- Holds a brake coil of 108 turns of 0.71 mm enamelled wire, about 0.78 mm over the enamel. It gets 20 ms pulses of 23 A.
- Datum: the rear iron ring's face on which it seats. A recess there, 68.1 mm across and 0.5 mm deep, centres it, and it is bonded in.
- Inside it turns an iron ring: 50.2 mm across up to 0.5 mm from the datum, then 49.3 mm. The ring's flange begins at 13.0 mm.
- Outside it, magnets leave 68.2 mm diameter from 0.5 to 10 mm, then an iron ring leaves 68.4 mm.
- Running clearance: 0.5 mm.
- Both wire ends, sleeved in thin polyimide to about 0.9 mm, leave outward at the rear, side by side, one from the innermost layer.
- Vacuum, −50 to +70 °C, 40 g.
- Build rate: ten yearly.

The coil sits between a turning ring and fixed magnets, so every wall takes room from copper. Phenolic laminate tube insulates the wire and turns to thin walls.

The bore is 51.2 mm, which keeps 0.5 mm from the turning ring. A 0.5 mm barrel wall brings the winding diameter to 52.2 mm. Two cheeks of 68 mm, each 1.5 mm thick, leave a groove 9.5 mm wide and 7.9 mm deep. Twelve turns take 12 × 0.78 = 9.4 mm, and nine layers take 7.0 mm, so all 108 turns fit below the cheeks' rims. The outer wire end sets the barrel's wall: nine layers begun at the rear end at the front, and it has to cross back over them to the slot. That takes 7.0 + 0.8 = 7.8 mm, which leaves 0.1 mm below the rims and 0.2 mm to the magnets. With a 1 mm wall the groove would be 0.4 mm too shallow for it, and the wire would run 0.3 mm into the magnets. The sleeve starts at the slot, as there is no room for it over the layers, and the thin barrel stays on a mandrel until the coil is impregnated.

The former is 12.5 mm long and ends 0.5 mm before the turning flange. Its rear cheek drops into the iron ring's recess, which centres it.

One slot, 2.6 mm wide, runs through the rear cheek from the barrel outward. The inner wire end can leave through it without crossing the layers, and both sleeved ends fit side by side.

The part in FreeCAD (millimetres):

```python
"""Coil former."""

import FreeCAD as App
import Part
from FreeCAD import Vector

EDGE = 0.2
LEAD_IN = 0.3
RUNNING_ROOM = 0.5  # between turning and fixed faces
STATOR_L = 13
CAP_L = 9.5
DRUM_L = 28.5
NECK_L = 6.5
DRUM_AT = STATOR_L + CAP_L + NECK_L
DRUM_FLOOR = 2
RECESS = 3.5
FACE_AT = DRUM_AT + DRUM_L - RECESS
DISC_T = 4
DISC_AT = FACE_AT - DISC_T
RING_FLANGE_T = 2.5
REAR_POLE_AT = DRUM_AT + DRUM_FLOOR
REAR_POLE_WEB = 3.5
FORMER_AT = REAR_POLE_AT + REAR_POLE_WEB
FORMER_D = 68
FORMER_BORE = 51.2
FORMER_WALL = 0.5  # leaves room for the coil's outer end to cross back over nine layers to the slot
FORMER_CHEEK = 1.5
FORMER_L = DISC_AT - RING_FLANGE_T - RUNNING_ROOM - FORMER_AT
BARREL_D = FORMER_BORE + 2 * FORMER_WALL
WIRE_WAY_W = 2.6
COIL_FORMER = [
    (FORMER_BORE, 0, EDGE), (FORMER_D, 0, LEAD_IN), (FORMER_D, FORMER_CHEEK), (BARREL_D, FORMER_CHEEK),
    (BARREL_D, FORMER_L - FORMER_CHEEK), (FORMER_D, FORMER_L - FORMER_CHEEK), (FORMER_D, FORMER_L, LEAD_IN), (FORMER_BORE, FORMER_L, LEAD_IN),
]


def half_section(corners):
    """The face that a turned piece is revolved from."""
    points = [Vector(d / 2, 0, z) for d, z, *_ in corners]
    outline = []
    for i, (d, z, *size) in enumerate(corners):
        corner = points[i]
        if size:
            before = points[i - 1] - corner
            after = points[(i + 1) % len(points)] - corner
            outline.append(corner + before * (size[0] / before.Length))
            outline.append(corner + after * (size[0] / after.Length))
        else:
            outline.append(corner)
    return Part.Face(Part.makePolygon(outline + [outline[0]]))


def radial_slot(inner, outer, width):
    """With round ends, which reach those two radii."""
    r = width / 2
    a = Vector(inner + r, -r, 0)
    b = Vector(outer - r, -r, 0)
    c = Vector(outer - r, r, 0)
    d = Vector(inner + r, r, 0)
    edges = [
        Part.LineSegment(a, b).toShape(),
        Part.Arc(b, Vector(outer, 0, 0), c).toShape(),
        Part.LineSegment(c, d).toShape(),
        Part.Arc(d, Vector(inner, 0, 0), a).toShape(),
    ]
    return Part.Face(Part.Wire(edges))


former = half_section(COIL_FORMER).revolve(Vector(0, 0, 0), Vector(0, 0, 1), 360)
wire_way = radial_slot(BARREL_D / 2, FORMER_D, WIRE_WAY_W).extrude(Vector(0, 0, FORMER_CHEEK))
former = former.cut(wire_way)

result = former
Part.show(result)
```
